The fuel cock of a small diesel generator screws into the floor of its tank, and must come out for cleaning in the field. Design the fitting that gives it a thread there.

The floor is 1 mm steel sheet with an 18 mm hole, square to the sheet. The cock has an M12 x 1.75 thread, 14 long below its collar, and seals on a copper washer 12 x 18 x 1.5. Fuel must drain through the fitting, so keep its inner end low.

Diesel stands up to 135 mm above the hole, about 0.01 bar. The real loads are the spanner on the cock, the hand on its lever, and engine vibration. Joint and thread must stay tight outdoors from 0 to 40 °C. Quantity: 3,000 a year.

A 1 mm floor is thinner than one pitch of the cock's thread, so the thread needs a body of its own. This one is turned from S235, which welds to the steel tank, and tapped M12 right through. Its 12.5 mm length gives seven turns.

A spigot of 17.9 drops into the 18 mm hole and centres the piece for welding. It is 2 long, so it stands only 1 mm above the floor inside and holds back little fuel.

Outside, the body is 24 across. Its shoulder overlaps the hole's edge by 3 mm all round, which closes the gap and gives the weld a seat. The same diameter gives the 18 mm copper washer a full, flat face.

The body stands 10.5 out from the floor. With 1.5 of washer and 2 of spigot that makes 14, the length of the cock's thread, which therefore ends flush inside. The tank's coating is masked off here, to keep the thread free.

The model, in FreeCAD:

```python
"""Tank outlet. z = 0 is the outer face of the tank's floor, and z points down, out of the tank."""

import FreeCAD as App
import Part
from FreeCAD import Vector

OUTLET_HOLE = 18
COCK_THREAD, COCK_WASHER_T = (-2, 12), 1.5
bore = 12  # thread M12

start, end = COCK_THREAD[0], COCK_THREAD[1] - COCK_WASHER_T

spigot = Part.makeCylinder((OUTLET_HOLE - 0.1) / 2, -start, Vector(0, 0, start))
body = Part.makeCylinder(24 / 2, end)
piece = spigot.fuse(body).removeSplitter()
piece = piece.cut(Part.makeCylinder(bore / 2, end - start + 2, Vector(0, 0, start - 1)))

result = piece
Part.show(result)
```
